A robot's turning column carries a hook that must be stopped 185° either way from the front. As that is more than a full turn, the stop itself has to slide. We need 1,500 a year.

Heights are from the floor of the slot in the base.
- Slot: 20.4 mm wide, 25 deep, 166 long between two buffer washers.
- A 12 mm plate covers it, with an opening 15 wide and 170 long.
- Hook: 20 mm wide, centred 212 mm from the column's axis, hanging down to 40 mm. Its bend begins at 82.7 mm.
- At 185° the hook's centre is 18.5 mm past the slot's middle and pushes the stop ahead of it. The buffer must not be touched yet.
- The hook is meant to give way first, at an estimated 20 kN.
- The stop must not jam when pushed high up. Coolant and swarf reach it.

The stop is an upside-down T: a foot that slides under the cover plate and a finger that stands up through it. Its outline is laser-cut from heat-treated 42CrMo4 plate that is first ground to 20 mm. As rolled, such plate may be up to about 1 mm thicker, and the foot would not enter the 20.4 mm slot. The finger is then milled to 14 mm from both sides, to pass the 15 mm opening.

The foot is 72 mm long, which gives 47 mm of travel each way. The hook needs about 18.5 + 10 + 15 = 44. Pushed at its top, 69 mm above the foot's middle, the stop would jam only at friction above 72/(2 × 69) = 0.52.

The finger is 30 mm wide along the push and ends at 81 mm, close under the hook's bend. With 20 kN at the very top, the stress at its root is 20,000 × 56.4 / (14 × 30²/6) = 540 MPa, which the heat-treated plate should stand. The roots have 5 mm radii. The foot is 24.6 mm high, so it slides 0.4 mm clear of the plate.

CAD program (build123d, mm):

```python
"""Trailing stop, drawn lying flat: y is its height above the slot's floor, and z runs through the plate.
SLOT_TOP and FINGER_TOP are heights above the floor on which the robot stands."""

from collections import namedtuple
from build123d import *

X, Y, Z = Vector(1, 0, 0), Vector(0, 1, 0), Vector(0, 0, 1)
LEAD = 0.5  # lead-in chamfer
Thread = namedtuple("Thread", "pitch clear head key")
METRIC = {3: Thread(0.5, 3.4, 5.5, 2.5), 4: Thread(0.7, 4.5, 7, 3), 5: Thread(0.8, 5.5, 8.5, 4), 6: Thread(1, 6.6, 10, 5),
          8: Thread(1.25, 9, 13, 6), 10: Thread(1.5, 11, 16, 8), 12: Thread(1.75, 13.5, 18, 10), 20: Thread(2.5, 22, 30, 17)}
SLOT_DEPTH = 25
SLOT_TOP = 264
SLIDER_L, SLIDER_T, FINGER, FINGER_ROOT, FINGER_TOP = 72, 20, (30, 14), 5, 320  # the foot is too long to tip and lock; the finger meets the bar close under its bend


def plane(origin, z_dir, x_dir=None):
    """A plane whose x is the piece's x, or its y where the plane faces along x."""
    return Plane(origin, x_dir=x_dir or (Y if abs(Vector(z_dir).X) > 0.99 else X), z_dir=z_dir)


def outline(points):
    """A closed sketch through (u, v) or (u, v, corner radius)."""
    with BuildSketch() as sketch:
        with BuildLine():
            Polyline(*[p[:2] for p in points], close=True)
        make_face()
        for u, v, radius in (p for p in points if len(p) == 3):
            fillet(sketch.vertices().sort_by_distance((u, v, 0))[0], radius)
    return sketch.sketch if sketch.face().normal_at().Z > 0 else Sketch([-sketch.face()])


def turned(profile, face=Plane.XY):
    """A (radius, height) profile revolved about the normal of a face."""
    with BuildPart() as body:
        revolve(Plane(face.origin, x_dir=face.x_dir, z_dir=-face.y_dir) * outline(profile), Axis(face.origin, face.z_dir))
    return body.part


def box(u0, u1, v0, v1, radius=0):
    return [(u, v, radius) if radius else (u, v) for u, v in ((u0, v0), (u1, v0), (u1, v1), (u0, v1))]


Tap = namedtuple("Tap", "at out d depth pitch", defaults=(None,))
Skim = namedtuple("Skim", "face points high")  # all that stands on the outline, up to high
Groove = namedtuple("Groove", "at out d depth width")  # inside a bore; depth to its far side
Slot = namedtuple("Slot", "face length width depth")  # with round ends, along the face's x


def cutter(cut):
    """What a round cut takes away, along -z; this part has none."""
    r = cut.d / 2
    if isinstance(cut, Groove):
        return turned(box(0, r, -cut.depth, cut.width - cut.depth))
    if isinstance(cut, Tap):
        pitch = cut.pitch or METRIC[cut.d].pitch
        core = round(cut.d - pitch, 1) / 2
        return turned([(0, 0), (r, 0), (r, -cut.depth), (core, -cut.depth), (core, -cut.depth - 3 * pitch), (0, -cut.depth - 3 * pitch)])
    if cut.kind == "fit":
        return turned([(0, 0), (r + LEAD, 0), (r, -LEAD), (r, -cut.depth), (0, -cut.depth)])
    if cut.kind == "lead":
        return turned([(0, 0), (r + LEAD, 0), (r, -LEAD), (0, -LEAD)])
    return turned(box(0, r, -cut.depth, cut.clear))


def machine(cuts):
    """Takes the machined features away from the part that is being built."""
    for cut in cuts:
        if isinstance(cut, Skim):
            extrude(cut.face * outline(cut.points), amount=cut.high, mode=Mode.SUBTRACT)
        elif isinstance(cut, Slot):
            with BuildSketch(cut.face.offset(-cut.depth)) as slot:
                SlotOverall(cut.length, cut.width)
            extrude(slot.sketch, amount=cut.depth + 2, mode=Mode.SUBTRACT)
        else:
            tool = cutter(cut)
            with Locations(*[plane(point, cut.out) for point in cut.at]):
                add(tool, mode=Mode.SUBTRACT)


SLIDER_H, SLIDER_TOP = SLOT_DEPTH - 0.4, FINGER_TOP - SLOT_TOP + SLOT_DEPTH
SLIDER_SIDE = [(SLIDER_L / 2, 0, 1), (SLIDER_L / 2, SLIDER_H, 1), (FINGER[0] / 2, SLIDER_H, FINGER_ROOT), (FINGER[0] / 2, SLIDER_TOP, 2)]
SLIDER_OUTLINE = SLIDER_SIDE + [(-x, y, radius) for x, y, radius in SLIDER_SIDE[::-1]]
SLIDER_CUTS = [Skim(plane((0, 0, (SLIDER_T + way * FINGER[1]) / 2), Z * way, X * way), box(-SLIDER_L / 2, SLIDER_L / 2, SLIDER_H, SLIDER_TOP + 12), 4) for way in (1, -1)]

with BuildPart() as slider:
    extrude(outline(SLIDER_OUTLINE), amount=SLIDER_T)
    machine(SLIDER_CUTS)

result = slider.part
```
